A walking robot's ankle tilts fore and aft and sideways about two axes that cross at one point. This piece joins shin and foot there. Datum: the crossing point; x sideways, y rear, z up.

- Pitch: a 15 mm ground pin along x, fixed to this piece, turns in the shin. The shin's bush flanges face each other at x = ±14. Travel ±39°.
- Roll: a 10 mm shoulder screw along y, fixed in the foot, whose lugs face each other at y = ±17.1. It also passes through the pin. This piece turns on it by ±15°, in bought flanged bushes 10 × 12 × 9 mm with an 18 mm flange 1 mm thick.
- Free height from z = -26 to 30, pitch travel included.
- Load: up to 4.7 kN downward, from both ankle rods and the body.
- Greasing is not possible. 100 a year.

Two bores crossing in a small block leave little metal, and 4.7 kN goes through it, so I choose 42CrMo4 and mill it from solid. The block is 27.8 mm along x, which leaves 0.1 mm to each shin flange. It is 32 mm along y: with a 1 mm bush flange at each end, 0.1 mm remains to each lug.

A 15 mm reamed bore takes the pin. At 23 mm height, 4 mm of steel stays above and below it, and the corners swing within 20 mm of the centre, inside the free height.

The 12 mm bush seats come in from both ends. Each bush reaches 8 mm deep and stops 0.5 mm short of the pin. Pressure on the two is 4,700 / (2 × 10 × 8) = 29 MPa, easy for a dry PTFE lining. A 1 mm chamfer at each seat clears the bend under the bush's flange. The steel is blackened against rust.

The model, in CadQuery:

```python
"""Ankle cross. It runs on the roll bolt in two bushes, and the ankle pin passes through it."""

import cadquery as cq

LEAD_IN = 0.4
FORK_ROOM = 0.1  # on each side, to the shin's bush flange
BUSH_D, BUSH_COLLAR = 12, 1  # ISO 3547 flanged bushes: seat H7, shaft f7
ANKLE_BUSH_BORE, ANKLE_BUSH_COLLAR = 15, 1
ANKLE_GAP = 15
CROSS_LONG = 16
CROSS_HIGH = 11.5

half = ANKLE_GAP - ANKLE_BUSH_COLLAR - FORK_ROOM

part = (
    cq.Workplane("XY")
    .box(2 * half, 2 * CROSS_LONG, 2 * CROSS_HIGH)
    .edges("|X")
    .fillet(2.5)
)

# Fitted bore with a lead-in.
part = (
    part.faces(">X")
    .workplane(origin=(0, 0, 0))
    .cskHole(ANKLE_BUSH_BORE, ANKLE_BUSH_BORE + 2 * LEAD_IN, 90)
)

# The chamfer clears the bend under a wrapped bush's flange.
for side in (">Y", "<Y"):
    part = (
        part.faces(side)
        .workplane(origin=(0, 0, 0))
        .cskHole(BUSH_D, BUSH_D + 2 * BUSH_COLLAR, 90, depth=CROSS_LONG)
    )

result = part
```
